With a pallet out in front, the robot wants ballast at the very back of its lift module: about 40 kg, made up of two equal pieces so that one fitter can lift each. That makes 50 pieces a year.

They are fixed to the rear face of a 12 mm steel wall. Measure from the module's middle and from the top of its bottom plate, which continues behind the wall. Side plates stand at 413 to each side. The wall has M10 threads 300 to each side, at heights of 65 and 205. A fixed cross bar begins 32 mm behind the wall, with its underside at 263, and the pieces must come in from the rear beneath it. The threads can't be moved. The robot brakes hard and runs for years, so nothing may rattle or work loose.

Forty kilograms in a space 32 mm deep means using nearly the whole face. I make each piece a plain plate of 820 x 260 x 12 in S235: 0.82 x 0.26 x 0.012 x 7,850 = 20 kg. Two together are 24 mm deep and leave 8 to the bar.

The height of 260 lets a plate slide in under the bar with 3 mm to spare and stand on the bottom plate, which carries its weight while the screws go in. At each side 3 mm remain to the side plates. The corners have a 12 mm radius.

Four holes match the wall's threads and are countersunk for M10 on the rear face. Both plates are alike, so the inner one has countersinks too; they do no harm. One set of 35 mm screws clamps both plates and still enters the wall by 11. They are class 10.9 and set with threadlocker, so that hard braking doesn't work them loose. The plates are laser-cut and powder-coated.

CAD program (FreeCAD, mm):

```python
"""Counterweight, drawn flat: x runs across from the module's middle, y up from the floor, which lies 375 under the top of the bottom plate; z = 0 is the rear face, with the countersinks."""

import FreeCAD as App
import Part
from FreeCAD import Vector

SIDES = (-1, 1)  # right, left
CLEAR = {3: 3.4, 4: 4.5, 5: 5.5, 6: 6.6, 8: 9, 10: 11, 12: 13.5, 16: 17.5}  # ISO 273, medium


def both(*values):
    return [sign * value for value in values for sign in SIDES]


def grid(us, vs):
    return [(u, v) for u in us for v in vs]


BASE_H = 370
LEDGE_Z = 656
COVER_T = 3
SOLE_T = 5
SOLE_TOP = BASE_H + SOLE_T
SIDE_WALL_Y = 433
SIDE_WALL_T = 20
SIDE_WALL_IN = SIDE_WALL_Y - SIDE_WALL_T
BAR_T = 15
BAR_TOP = LEDGE_Z - COVER_T
BAR_Z = BAR_TOP - BAR_T
WEIGHT_T = 12
WEIGHT_HOLES = grid(both(300), (440, 580))


def window(u0, u1, v0, v1, radius, thickness):
    """A plate with rounded corners, its rear face on z = 0."""
    plate = Part.makeBox(u1 - u0, v1 - v0, thickness, Vector(u0, v0, 0))
    corners = [e for e in plate.Edges if e.BoundBox.ZLength > thickness / 2]
    return plate.makeFillet(radius, corners)


def drill(shape, places, diameter, depth):
    return shape.cut([Part.makeCylinder(diameter / 2, depth, Vector(x, y, 0)) for x, y in places])


def countersink(shape, places, thread, depth):
    """Holes that go up from z = 0, with their countersinks there."""
    shape = drill(shape, places, CLEAR[thread], depth)
    return shape.cut(
        [Part.makeCone(1.12 * thread, thread / 2, 0.62 * thread, Vector(x, y, 0)) for x, y in places]
    )  # ISO 10642


weight = window(3 - SIDE_WALL_IN, SIDE_WALL_IN - 3, SOLE_TOP, BAR_Z - 3, 12, WEIGHT_T)
weight = countersink(weight, WEIGHT_HOLES, 10, WEIGHT_T)

result = weight
Part.show(result)
```
